Design the cover on top of a hollow joint motor. Heights are from the ledge on the motor case. The case is 127 across, with a spigot of 107.92, 2 high, and three M4 threads on radius 58.5 at 0, 120 and 240°.

Inside are a brake, 84 across and 24 high, and encoder rings up to 31. Their reader hangs from the cover with its back at 34.3, on three M3 screws on radius 38 at 60, 180 and 300°. A cable tube turns in the centre, in a 30 x 37 x 4 bearing that you hold.

A circuit board sits on top, on four M4 screws on radius 47 at 45° and every 90°, and must shed its heat into the cover. The 3 mm brake lead, already fitted, leaves at 90°, height 19. The encoder's leaves at 270°, height 28. 400 a year.

The cover centres a bearing and carries heat away, so it is turned from 6061 as a cup: 127 across, 39.3 high, with a 108 bore and a 5 mm top. The 9.5 wall has room for three 4.5 mm screw holes down its whole height, countersunk so that the board lies clear.

The bearing sits in a 37.03 bore, 4 deep, on a 1 mm lip. It slides in with 0.03 to spare and is glued there, since the lip stops it only downward. The underside of the top is at 34.3, which puts the reader at its height without shims. The top also has the threads for reader and board.

Each lead leaves through a 12 mm window. The brake's lead is there before the cover, so its window is slotted down to the rim, 4.8 wide, and the cover slides over it. The encoder's lead arrives with the cover and needs no slot. A slotted rim springs a little, so the fit on the spigot is 0.08.

The model, in FreeCAD:

```python
"""Large end cover. Its z is measured from the joint's output face; the ledge on the motor case, the brief's datum, lies at z = 190."""

import FreeCAD as App
import Part
from FreeCAD import Vector
from math import cos, radians, sin

RUN_GAP, SLIDE, SPIGOT_L = 1, 0.03, 2  # the gap lies between a housing's mouth and the link that it turns against
BALL_W = 7
THIN_BALL_W = 4
SHIM_T = 1
RING_T = 6
READ_GAP = 0.8
READER_T = 2.5
END_COVER_T = 5
LEAD_WINDOW = 12
BRAKE_ANGLE = 90
ENCODER_ANGLE = -90
LEAD_SLOT = 4.763

disc, roller_w = 16, 22
cup_l, spline_w = 41, 22
thin_ball_d = 37
stack_l, winding, case_d = 50, 9, 127
brake_l, brake_r = 22, 38
cover_bore, cover_r = 108, 58.5
small_m, spacer_r, spacer_n = 4, 47, 4
CLEAR = {4: 4.5}

# the heights of the stack above the output face
z_roller = disc + RUN_GAP
z_case = z_roller + roller_w
z_hub = z_case + 1
z_spline = z_hub + cup_l
z_plate = z_spline + spline_w
z_front = z_plate + 2
z_stack = z_front + BALL_W + 1 + winding
z_rear = z_stack + stack_l + winding + 1.5
z_brake = z_rear + BALL_W + SHIM_T + 1.5
z_ring = z_brake + brake_l + 1
z_reader = z_ring + RING_T + READ_GAP
z_cover = z_reader + READER_T
z_end = z_cover + END_COVER_T


def circle_of(pcd, count, start=None):
    """A bolt circle; its holes straddle the x axis unless a start angle is given."""
    angles = [radians((180 / count if start is None else start) + 360 * k / count) for k in range(count)]
    return [(pcd / 2 * cos(a), pcd / 2 * sin(a)) for a in angles]


def polar(r, angle, z):
    return Vector(r * cos(radians(angle)), r * sin(radians(angle)), z)


def revolved(profile):
    """The solid that an (r, z) outline sweeps about the z axis."""
    points = [Vector(r, 0, z) for r, z in profile]
    face = Part.Face(Part.makePolygon(points + points[:1]))
    return face.revolve(Vector(0, 0, 0), Vector(0, 0, 1), 360)


def end_cover_profile(size=0.3):
    """Shuts in brake and encoders, carries the cable tube's bearing and is the heat sink of the board."""
    seat, foot, lip = (thin_ball_d + SLIDE) / 2, z_brake - SPIGOT_L, z_end - THIN_BALL_W
    return [
        (cover_bore / 2, foot + size), (cover_bore / 2 + size, foot),
        (case_d / 2, foot), (case_d / 2, z_end),
        (seat + size, z_end), (seat, z_end - size),
        (seat, lip), (seat - 1, lip), (seat - 1, z_cover), (cover_bore / 2, z_cover),
    ]


def lead_windows():
    """Angle and height of the brake's and the encoder's lead."""
    return (BRAKE_ANGLE, z_brake + brake_l - 5), (ENCODER_ANGLE, z_cover - LEAD_WINDOW / 2 - 0.5)


def end_cover_holes():
    """The room that each hole takes, threads at their major diameter."""
    foot, wall = z_brake - SPIGOT_L, (case_d - cover_bore) / 2
    clear_r, sink_r = CLEAR[small_m] / 2, 2.24 * small_m / 2
    sink_t = sink_r - clear_r
    rooms = []
    for x, y in circle_of(2 * cover_r, 3, 0):
        hole = Part.makeCylinder(clear_r, z_end - foot + 2, Vector(x, y, foot - 1))
        sink = Part.makeCone(clear_r, sink_r, sink_t, Vector(x, y, z_end - sink_t))
        rooms += [hole, sink]
    for x, y in circle_of(2 * spacer_r, spacer_n):
        rooms.append(Part.makeCylinder(small_m / 2, END_COVER_T + 2, Vector(x, y, z_cover - 1)))
    for x, y in circle_of(2 * brake_r, 3):
        rooms.append(Part.makeCylinder(3 / 2, END_COVER_T + 2, Vector(x, y, z_cover - 1)))
    for angle, z in lead_windows():
        rooms.append(Part.makeCylinder(LEAD_WINDOW / 2, wall + 2, polar(case_d / 2 + 1, angle, z), polar(-1, angle, 0)))
    return rooms


def lead_slot():
    foot = z_brake - SPIGOT_L
    length = case_d - cover_bore + 2
    depth = lead_windows()[0][1] - LEAD_WINDOW / 3 - foot
    slot = Part.makeBox(length, LEAD_SLOT, depth, Vector(case_d / 2 - length / 2, -LEAD_SLOT / 2, foot))
    return slot.rotated(Vector(0, 0, 0), Vector(0, 0, 1), BRAKE_ANGLE)


piece = revolved(end_cover_profile())
piece = piece.cut(end_cover_holes())
piece = piece.cut(lead_slot())

result = piece.removeSplitter()
Part.show(result)
```
